Design the tray that holds a loose 14-inch monitor on top of a post, two a year. The monitor is 324 mm wide, 330 mm deep and weighs 9.5 kg; the keys on its front begin 48 mm above its base and must stay free. Below, the tray is welded to a plate 180 mm square and 5 mm thick on the post, whose axis is 30 mm in front of the tray's middle. The monitor must not slide off when it is knocked, and someone may lean on the tray's front edge with 200 N.

A shallow pan holds the monitor without straps. It is folded from one sheet of 2 mm DC01, 340 x 370 mm outside. That leaves 6 mm on each side of the monitor and 18 mm at front and back.

The rim is 45 mm high. The monitor stands on the 2 mm floor, so its lowest key is about 5 mm above the rim and can still be pressed.

The front edge overhangs the post's plate by 65 mm. A 200 N hand there gives 13 N m. Even the flat floor alone, 340 x 2 mm, would see only 57 MPa, and the side rims make it much stiffer. The corners stay 0.3 mm open, which spares welding and grinding in a tray that needn't hold water.

The model, in CadQuery:

```python
"""Monitor tray."""

import cadquery as cq

HEAVY_SHEET = 2
TRAY = (340, 370)
TRAY_RIM = 45

UPRIGHT = (True, True, False)


def fold(across, depth, t, width):
    """A sheet with two opposite flanges folded up; each bend has the inner radius t."""
    inside = (
        cq.Workplane("XY", origin=(0, 0, t))
        .box(across - 2 * t, width, depth - t, centered=UPRIGHT)
        .edges("|Y and <Z")
        .fillet(t)
    )
    return (
        cq.Workplane("XY")
        .box(across, width, depth, centered=UPRIGHT)
        .edges("|Y and <Z")
        .fillet(2 * t)
        .cut(inside)
    )


def pan(size_x, size_y, depth, t):
    """A sheet with four flanges folded up; the corners stay 0.3 open."""
    bend = 2 * t
    body = cq.Workplane("XY")
    for across, along, turn in ((size_x, size_y, 0), (size_y, size_x, 90)):
        flanges = (
            cq.Workplane("XY", origin=(0, 0, bend + 1))
            .pushPoints([(-(across - t) / 2, 0), ((across - t) / 2, 0)])
            .box(t, along - 2 * t - 0.6, depth - bend - 1, centered=UPRIGHT)
        )
        sheet = fold(across, depth, t, along - 2 * bend).union(flanges)
        sheet = sheet.rotate((0, 0, 0), (0, 0, 1), turn)
        body = sheet if turn == 0 else body.union(sheet)
    return body


result = pan(*TRAY, TRAY_RIM, HEAVY_SHEET)
```
